A heavy cabinet rolls on four levelling castors. This piece joins each castor to the welded base frame. Datum: the middle of the castor's top, x outward, y toward the cabinet's middle.
- Castor top: 90 × 90 × 4, with 9 mm holes on a 70 mm square, for M8 × 12 screws from below.
- Frame: the underside of the side beam lies 12 mm above the castor and spans x = -5 to 55. An end beam at the same height spans y = -53 to 7, inward from x = -5. Both are box tubes with 3 mm walls.
- Load: 2.7 kN, when an uneven floor leaves the cabinet on two feet. It may act up to 27 mm off the castor's middle.
- 400 a year, coated with the frame.

The beams' walls are only 3 mm, too thin for M8 threads, and the castor's inner holes lie beyond the side beam. A plate solves both. It fills the 12 mm between castor and beams, in S235, so that it can be welded to the frame.

It is 100 × 100 with 5 mm corners: 5 mm more than the castor on each side, and still within the beam's outer edge. Four M8 threads go right through on the 70 mm square. An M8 × 12 screw passes the castor's 4 mm and engages 8, so it never touches the beam above.

Take the side beam alone as support, with the load 27 mm inward. It then pushes up 22 mm from the beam's edge. That is 2700 × 22 = 59 400 N mm on 100 × 12² / 6 = 2400 mm³, or 25 MPa. It is laser-cut, then tapped in a jig.

The model, in build123d:

```python
"""Castor plate. Here z = 0 is the floor: the brief's datum, the middle of the castor's top, lies at z = 101."""

import math
from collections import defaultdict, namedtuple
from types import SimpleNamespace as Sizes
from build123d import *

X, Y, Z = Vector(1, 0, 0), Vector(0, 1, 0), Vector(0, 0, 1)
PITCH = {2: 0.4, 3: 0.5, 4: 0.7, 5: 0.8, 6: 1.0, 8: 1.25, 10: 1.5, 12: 1.75}
TAP_DRILL = {2: 1.6, 3: 2.5, 4: 3.3, 5: 4.2, 6: 5.0, 8: 6.8, 10: 8.5, 12: 10.2}
CLEAR = {2: 2.4, 3: 3.4, 4: 4.5, 5: 5.5, 6: 6.6, 8: 9.0, 10: 11.0}
LEAD = 0.5  # lead-in chamfer of bores and spigots
Holes = namedtuple("Holes", "at way d depth kind pitch", defaults=["drill", None])
REAMED = 13  # seats up to this size are reamed, larger ones bored


def ring(centre, axis, pcd, count, start=None):
    """Points on a bolt circle; the first lies half a step off the main axes."""
    u, v = {"X": (Y, Z), "Y": (X, Z), "Z": (X, Y)}[axis]
    first = 180 / count if start is None else start
    turns = [math.radians(first + 360 * k / count) for k in range(count)]
    return [Vector(centre) + (u * math.cos(a) + v * math.sin(a)) * (pcd / 2) for a in turns]


def groove_face(f):
    plane = Plane(Vector(f.at[0]), z_dir=f.way)
    points = [plane.to_local_coords(Vector(p)) for p in f.at]
    if len(points) == 2:
        return teardrop(*[(p.X, p.Y, f.d / 2) for p in points], plane)
    return Face(plane.from_local_coords(Wire([Edge.make_three_point_arc(*points)]).offset_2d(f.d / 2)))


def cut(*features):
    """Drills, taps, bores and grooves the piece that is being built."""
    tools = defaultdict(list)
    for f in features:
        if f.kind == "groove":
            tools[f.kind].append(Solid.extrude(groove_face(f), f.way * f.depth))
            continue
        r, deep = (CLEAR[f.d] if f.kind == "sink" else f.d) / 2, f.depth
        mouth = {"seat": [(r + LEAD, 0), (r, LEAD)], "rivet": [(r + LEAD, 0), (r, LEAD)], "sink": [(1.13 * f.d, 0), (r, 1.13 * f.d - r)]}.get(f.kind, [(r, 0)])
        core, more = (TAP_DRILL[f.d] / 2, 2.5 * PITCH[f.d]) if f.kind == "tap" else (r - 0.1, 0.5 * (f.kind == "seat" and f.d <= REAMED))  # the drill goes deeper than tap and reamer
        floor = [(core, deep), (core, deep + more), (0, deep + more + 0.6 * core * (f.kind == "seat"))] if more else [(0, deep + 0.6 * r * (f.kind == "dimple"))]
        hole = Solid.revolve(outline([(0, 0), *mouth, (r, deep), *floor], Plane.XZ), 360, Axis.Z)
        tools[f.kind.replace("through", "tap")] += [hole.moved(Plane(Vector(p), z_dir=f.way).location) for p in f.at]
    for alike in tools.values():
        add(alike, mode=Mode.SUBTRACT)


def block(x, y, z, r=0, axis=Axis.Z, mode=Mode.ADD):
    """A box between the given limits, with the edges along one axis rounded."""
    solid = Solid.make_box(x[1] - x[0], y[1] - y[0], z[1] - z[0], Plane((x[0], y[0], z[0])))
    add(solid.fillet(r, solid.edges().filter_by(axis)) if r else solid, mode=mode)


def outline(corners, plane=Plane.XY, faired=False):
    """A face through corners (u, v) or (u, v, radius); faired corners are cubic curves, for lofts."""
    points, edges = [Vector(c[0], c[1]) for c in corners], []
    ends = []
    for k, p in enumerate(points):
        r = corners[k][2] if len(corners[k]) > 2 else 0
        a, b = (points[k - 1] - p).normalized(), (points[(k + 1) % len(points)] - p).normalized()
        half = math.acos(max(-1, min(1, a.dot(b)))) / 2
        back = r / math.tan(half) if r else 0
        ends.append((p + a * back, p + (a + b).normalized() * (r / math.sin(half) - r) if r else None, p + b * back))
    for k, (start, middle, end) in enumerate(ends):
        if middle is not None and faired:
            edges.append(Edge.make_bezier(start, start + (points[k] - start) * 0.555, end + (points[k] - end) * 0.555, end))
        elif middle is not None:
            edges.append(Edge.make_three_point_arc(start, middle, end))
        if (ends[(k + 1) % len(ends)][0] - end).length > 1e-6:
            edges.append(Edge.make_line(end, ends[(k + 1) % len(ends)][0]))
    return Face(plane.from_local_coords(Wire(edges)))


def teardrop(big, small, plane=Plane.XY, inset=0):
    """A face round two circles (u, v, radius)."""
    a, b, ra, rb = Vector(big[:2]), Vector(small[:2]), big[2] - inset, small[2] - inset
    along = (b - a).normalized()
    lean = (ra - rb) / (b - a).length
    left, right = (along * lean + Z.cross(along) * (side * math.sqrt(1 - lean * lean)) for side in (1, -1))
    edges = [Edge.make_three_point_arc(a + left * ra, a - along * ra, a + right * ra), Edge.make_line(a + right * ra, b + right * rb),
             Edge.make_three_point_arc(b + right * rb, b + along * rb, b + left * rb), Edge.make_line(b + left * rb, a + left * ra)]
    return Face(plane.from_local_coords(Wire(edges)))


FLOOR = 237
FLOOR_THICK = 4
BASE_BEAM = (60, 120, 3)
BEAM_Z = FLOOR - FLOOR_THICK - 60
CASTOR = Sizes(high=101, at=(520, 125), holes=ring((0, 0, 101), "Z", 70 * math.sqrt(2), 4))
CASTOR_PLATE = BEAM_Z - BASE_BEAM[1] // 2 - CASTOR.high
CASTOR_THREADS = [Holes(CASTOR.holes, Z, 8, CASTOR_PLATE, "through")]

with BuildPart() as plate:
    block((-50, 50), (-50, 50), (CASTOR.high, CASTOR.high + CASTOR_PLATE), 5)
    cut(*CASTOR_THREADS)

result = plate.part
```
